A door jig is set for 44.45 mm doors. This removable piece packs out its wall so that a 34.93 mm door sits on the same centre line.

Datum: y along the door from the jig's web, z from mid-height. The wall is 2.5 mm thick and 84 high up to y = 116, then 41 high to y = 138.5. Its back is free beyond z = 36.5 above and below, where a rib ends. A 0.5 mm cove fills the corner at the web. A 6.5 mm hole goes through the wall at y = 17, z = 0.

A 54 mm saw passes through at y = 60.3 or 69.85. The clamp presses the door on with up to 1,270 N. It goes on and comes off by hand, from the wall's free end, and stays on when the jig is carried. Yearly need: 30,000.

Half the difference between the doors is 4.76 mm, and that is the thickness. It is an ABS moulding, cored from the door's side to a 2.5 mm skin with a rim and ribs, so that it doesn't sink.

At 92 mm high it overhangs the wall, which gives room for four hooks. Each reaches about 2 mm behind the wall's edge, with a 2.8 mm throat for the 2.5 mm wall. Tongues inside the hooks centre it with 0.3 mm a side. A window over each hook lets the mould form it without slides.

The opening for the saw is 80 mm long and 68 high, clear at both positions.

A finger 8 mm wide and 1.7 thick carries a pip that drops 1.2 mm into the wall's hole. The pip's 45 degree flanks let a firm push free it. The finger lies 2.9 mm below the door's face, so the door never loads it. The edge at the web is bevelled past the cove.

CAD program (CadQuery, mm):

```python
"""Spacer. Its face to the long wall lies at z = 0, the hooks below it, and x runs along the door."""

import cadquery as cq

BACKSET_SHORT, BACKSET_LONG = 60.3, 69.85
DOOR_THIN, DOOR_THICK = 34.93, 44.45
WALL = 2.5
DRAFT = 1
EDGE_R = 0.6
PLAY = 0.3
SLIT = 1.5  # frees a spring arm
BODY_H = 84
DOOR_COVE = 0.5
INNER_RIB_Z = 17.2
SEAT_Y = (BACKSET_SHORT + BACKSET_LONG) / 2
SPINDLE_Y = 17
SPACER_T, SPACER_H = (DOOR_THICK - DOOR_THIN) / 2, 92
SPACER_L, SPACER_NOSE, SPACER_NOSE_H, SPACER_R = 120.5, 141.5, 50, 15
WINDOW_D, WINDOW_H = 80, 68
HOOKS_Y, HOOK_L, HOOK_OUT, HOOK_LIP, HOOK_GAP = (30.5, 89), 15, 5.5, 39.8, 43.3
HOOK_WINDOW_L, HOOK_WINDOW_H, HOOK_THROAT = 19, 4.4, WALL + PLAY
HOOKS_AT = [cq.Location((y, 0, 0), (0, 0, turn)) for y in HOOKS_Y for turn in (0, 180)]
TONGUE_W = 3
STIFFENER_T, STIFFENERS_Y = 1.8, (10, 112)  # ribs on the door side
FINGER_W, FINGER_T, FINGER_SUNK, PIP_D, PIP_H = 8, 1.7, 0.2, 6.6, 1.4  # spring finger whose pip drops into the long wall's key hole
FINGER_L = INNER_RIB_Z - STIFFENER_T / 2


def lobed_outline(start, length, height, nose_end, nose_height, radius):
    """Outline of long wall and spacer: square at the web, three lobes at the free end."""
    h, n = height / 2, nose_height / 2
    return (
        cq.Sketch()
        .polygon([
            (start, -h), (length, -h), (length, -n), (nose_end, -n),
            (nose_end, n), (length, n), (length, h), (start, h), (start, -h),
        ])
        .vertices("(>X or >Y or <Y) and (not <X)")
        .fillet(radius)
        .reset()
    )


def from_above(z, x=0, y=0):
    """A level workplane that looks down."""
    return cq.Workplane(cq.Plane(origin=(x, y, z), xDir=(1, 0, 0), normal=(0, 0, -1)))


def hook_window():
    return (
        from_above(SPACER_T, y=HOOK_GAP - HOOK_WINDOW_H / 2)
        .rect(HOOK_WINDOW_L, HOOK_WINDOW_H)
        .extrude(SPACER_T + HOOK_THROAT, taper=DRAFT)
    )


def hook():
    """Reaches over the long wall's edge. A tongue inside it centres the spacer."""
    tongue = cq.Workplane(origin=(0, BODY_H / 2 + PLAY, -HOOK_THROAT)).box(
        TONGUE_W, WALL, HOOK_THROAT, centered=(True, False, False)
    )
    return (
        from_above(0, y=(HOOK_LIP + SPACER_H / 2) / 2)
        .rect(HOOK_L, SPACER_H / 2 - HOOK_LIP)
        .extrude(HOOK_OUT, taper=DRAFT)
        .edges("not >Z")
        .fillet(EDGE_R)
        .cut(hook_window())
        .union(tongue)
    )


outline = lobed_outline(0, SPACER_L, SPACER_H, SPACER_NOSE, SPACER_NOSE_H, SPACER_R)
spacer = cq.Workplane().placeSketch(outline).extrude(SPACER_T, taper=DRAFT)
spacer = (
    spacer.faces(">Z").edges()
    .add(spacer.faces("<X").edges("not #Z"))
    .fillet(EDGE_R)
)

# Its corner clears the cove between long wall and web
spacer = spacer.cut(cq.Workplane("XZ").polygon(4, 2 * DOOR_COVE).extrude(SPACER_H, both=True))

# The door side is cored out between a rim and ribs
pocket = (
    lobed_outline(
        WALL, SPACER_L - WALL, SPACER_H - 2 * WALL,
        SPACER_NOSE - WALL, SPACER_NOSE_H - 2 * WALL, SPACER_R - WALL,
    )
    .push([(SPACER_NOSE / 2, INNER_RIB_Z), (SPACER_NOSE / 2, -INNER_RIB_Z)])
    .rect(SPACER_NOSE, STIFFENER_T, mode="s")
    .reset()
    .push([(y, 0) for y in STIFFENERS_Y])
    .rect(STIFFENER_T, SPACER_H, mode="s")
    .reset()
    .push([(0, SPACER_H / 2), (0, -SPACER_H / 2)])
    .rect(2 * STIFFENERS_Y[1], SPACER_H - 2 * HOOK_GAP, mode="s")
    .reset()
)
spacer = spacer.cut(cq.Workplane(origin=(0, 0, WALL)).placeSketch(pocket).extrude(SPACER_T))

flat = ((WINDOW_D / 2) ** 2 - (WINDOW_H / 2) ** 2) ** 0.5
window = (
    from_above(SPACER_T, x=SEAT_Y)
    .moveTo(-flat, -WINDOW_H / 2)
    .lineTo(flat, -WINDOW_H / 2)
    .threePointArc((WINDOW_D / 2, 0), (flat, WINDOW_H / 2))
    .lineTo(-flat, WINDOW_H / 2)
    .threePointArc((-WINDOW_D / 2, 0), (-flat, -WINDOW_H / 2))
    .close()
    .extrude(SPACER_T, taper=DRAFT)
)
spacer = spacer.cut(window)

# Four hooks, each over a window through which the mould forms it
for at in HOOKS_AT:
    spacer = spacer.cut(hook_window().val().moved(at)).union(hook().val().moved(at))

# A slit frees the finger, which is thinned from the door's side
slit_l = FINGER_L + FINGER_W / 2 + SLIT
spacer = spacer.cut(
    cq.Workplane(origin=(SPINDLE_Y, FINGER_L - slit_l, 0))
    .box(FINGER_W + 2 * SLIT, slit_l, WALL, centered=(True, False, False))
)
spacer = spacer.union(
    cq.Workplane(origin=(SPINDLE_Y, -FINGER_W / 2, FINGER_SUNK))
    .box(FINGER_W, FINGER_L + FINGER_W / 2, FINGER_T, centered=(True, False, False))
)
spacer = spacer.edges(
    cq.selectors.NearestToPointSelector((SPINDLE_Y, FINGER_L, FINGER_SUNK + FINGER_T))
).fillet(EDGE_R)
pip = cq.Solid.makeCone(
    PIP_D / 2, PIP_D / 2 - PIP_H, PIP_H,
    pnt=cq.Vector(SPINDLE_Y, 0, FINGER_SUNK), dir=cq.Vector(0, 0, -1),
)
spacer = spacer.union(cq.Workplane(obj=pip))

result = spacer
```
